A servo motor's ring magnet can't be pressed onto its shaft, because it is brittle and its bore is much larger. A part between them must hold it and close its magnetic circuit.

- Shaft seat: 16.03 mm across and 21 mm long, with a 19 mm shoulder at the front.
- Magnet: a closed ring, 30 mm outside, 25.06 mm inside and 20 mm long, with ten poles. It is bonded in place, and its rear end must lie level with the rear end of the shaft seat.
- Stator bore round the magnet: 31 mm.
- Peak torque: 1.91 N m, at 3,000 rpm.
- The magnet must find its place along the axis without a gauge.
- Quantity: 4,000 a year.

The core has to conduct flux, so it is steel, and a free-cutting grade makes it a quick turned part.

The press on the shaft swells the core's 25 mm outside by 0.03 × 16 / 25 = 0.019 mm. That leaves (0.06 − 0.019) / 2 = 0.02 mm all round for the adhesive, and the magnet still slides on. Torque hardly loads the bond: 1,910 / (π × 25 × 20 × 12.5) = 0.1 MPa. A shoulder 1 mm long and 28 mm across stops the magnet at the front, so the magnet needs no gauge. The shoulder stays 1 mm inside the magnet's outside, well clear of the stator.

The bore is ground to 16 mm for a 0.03 mm press on the shaft. That leaves a 4.5 mm wall. Half a pole is 4.7 mm wide at the magnet's outside, so even at 0.9 T the wall carries about 0.94 T, well below saturation.

A 0.5 mm chamfer in the bore leads the shaft in.

CAD program (OpenSCAD, mm):

```openscad
// Rotor core.

$fn = 96;

LAMINATIONS = 40;
LAMINATION_T = 0.5;
STACK_L = LAMINATIONS * LAMINATION_T;
CORE_D = 25;
CORE_BORE = 16;
CORE_SHOULDER = [28, 1];  // diameter, length
CORE_EDGE = 0.3;
BORE_EDGE = 0.5;

CORE_L = CORE_SHOULDER[1] + STACK_L;


module half_section() {
    shoulder_r = CORE_SHOULDER[0] / 2;
    core_r = CORE_D / 2;
    bore_r = CORE_BORE / 2;

    polygon([
        // shoulder
        [shoulder_r - CORE_EDGE, 0],
        [shoulder_r, CORE_EDGE],
        [shoulder_r, CORE_SHOULDER[1] - CORE_EDGE],
        [shoulder_r - CORE_EDGE, CORE_SHOULDER[1]],
        // lamination stack
        [core_r, CORE_SHOULDER[1]],
        [core_r, CORE_L - CORE_EDGE],
        [core_r - CORE_EDGE, CORE_L],
        // bore
        [bore_r + BORE_EDGE, CORE_L],
        [bore_r, CORE_L - BORE_EDGE],
        [bore_r, BORE_EDGE],
        [bore_r + BORE_EDGE, 0]
    ]);
}


rotate_extrude() half_section();
```
